- Quantity: 200 a year, one in each battery of a teaching satellite.
- It joins the plus buttons of two parallel 18650 cells and leads their current to a protection board lying on the pack.
- Datum: pack centreline at cell-axis height, in the plane of the buttons.
- Buttons: 6.6 mm diameter, at 9.35 and 28.05 mm to the rear. Each stands 1.2 mm proud of the can, which is the minus pole and has an insulating ring on it.
- Board: 26 mm wide, centred on the pack, top face 10.3 mm above the axes, edge 4.5 mm inward from the buttons.
- The opposite pole's terminals start beyond the centreline; stay 4 mm from that line.
- 3.6 A continuous, 5.5 A until the electronics cut off.

The board reaches only 13 mm from the centreline, so the outer cell lies beyond it. The tab therefore stands over the inner cell, at 9.35 mm, and its 5 mm width lands fully on the board.

That tab is the narrowest path for the whole current: 5 x 0.3 mm, or 2.4 A/mm² at 3.6 A. About 11 mm of it has 1 milliohm and makes 13 mW of heat, so nickel-plated DC01 steel serves.

The part is laser cut flat and bent once, with a 0.5 mm inside radius. The tab overlaps the board by 4.2 mm for soldering.

The strip is 27.7 x 8 mm, wider than the buttons. It ends 4.85 mm from the centreline, clear of the other pole. A slit of 4 x 0.8 mm over each button separates the two weld spots and sends the welding current down into the cell.

The model, in FreeCAD:

```python
"""Plus link.

The origin lies midway between the two cells, 18.7 mm to the rear of the brief's datum, and on the strip's outer face,
0.3 mm outside the plane of the buttons. x runs to the front, y up and z into the pack.
"""

import math

import FreeCAD as App
import Part
from FreeCAD import Vector

CELL_D = 18.4
CELL_PITCH = 18.7  # takes the thickest cells, of 18.6
LINK_T, LINK_W, LINK_END, LINK_CORNER, LINK_SLIT = 0.3, 8, 4.5, 1.5, (4, 0.8)  # welded cell links
TAB_W, TAB_REACH, TAB_BEND = 5, 9, 0.5  # their tabs onto the protection board
PAPER_T = 0.3
GUARD_T = 0.8
GUARD_RISE = CELL_D / 2 + PAPER_T
LINKS = {"series": (4, 0), "minus": (2, -CELL_PITCH / 2), "plus": (2, CELL_PITCH / 2)}  # cells joined, and where the tab stands
TAB_RISE = GUARD_RISE + GUARD_T  # from the cells' axes to the underside of a tab


def slit(x):
    length, width = LINK_SLIT
    r = width / 2
    dx = length / 2 - r
    a, b = Vector(x - dx, -r, 0), Vector(x + dx, -r, 0)
    c, d = Vector(x + dx, r, 0), Vector(x - dx, r, 0)
    wire = Part.Wire([
        Part.LineSegment(a, b).toShape(),
        Part.Arc(b, Vector(x + length / 2, 0, 0), c).toShape(),
        Part.LineSegment(c, d).toShape(),
        Part.Arc(d, Vector(x - length / 2, 0, 0), a).toShape(),
    ])
    return Part.Face(wire).extrude(Vector(0, 0, LINK_T))


def tab(tab_x):
    bend_y, outer = TAB_RISE - TAB_BEND, TAB_BEND + LINK_T
    x = tab_x - TAB_W / 2
    k = math.sqrt(0.5)
    points = [Vector(x, y, z) for y, z in (
        (0, 0),
        (bend_y, 0),
        (bend_y + outer, outer),
        (bend_y + outer, TAB_REACH),
        (TAB_RISE, TAB_REACH),
        (TAB_RISE, outer),
        (bend_y, LINK_T),
        (0, LINK_T),
    )]
    outer_mid = Vector(x, bend_y + outer * k, outer - outer * k)
    inner_mid = Vector(x, bend_y + TAB_BEND * k, outer - TAB_BEND * k)
    wire = Part.Wire([
        Part.LineSegment(points[0], points[1]).toShape(),
        Part.Arc(points[1], outer_mid, points[2]).toShape(),
        Part.LineSegment(points[2], points[3]).toShape(),
        Part.LineSegment(points[3], points[4]).toShape(),
        Part.LineSegment(points[4], points[5]).toShape(),
        Part.Arc(points[5], inner_mid, points[6]).toShape(),
        Part.LineSegment(points[6], points[7]).toShape(),
        Part.LineSegment(points[7], points[0]).toShape(),
    ])
    return Part.Face(wire).extrude(Vector(TAB_W, 0, 0))


def link(cells, tab_x):
    """A strip across the cells' ends, with a tab that is bent over onto the protection board."""
    length = (cells - 1) * CELL_PITCH + 2 * LINK_END
    strip = Part.makeBox(length, LINK_W, LINK_T, Vector(-length / 2, -LINK_W / 2, 0))
    corners = [e for e in strip.Edges if abs(e.CenterOfMass.z - LINK_T / 2) < 1e-6]
    strip = strip.makeFillet(LINK_CORNER, corners)
    strip = strip.fuse(tab(tab_x)).removeSplitter()
    for i in range(cells):  # each slit parts the two weld spots
        strip = strip.cut(slit((i - (cells - 1) / 2) * CELL_PITCH))
    return strip.removeSplitter()


result = link(*LINKS["plus"])
Part.show(result)
```
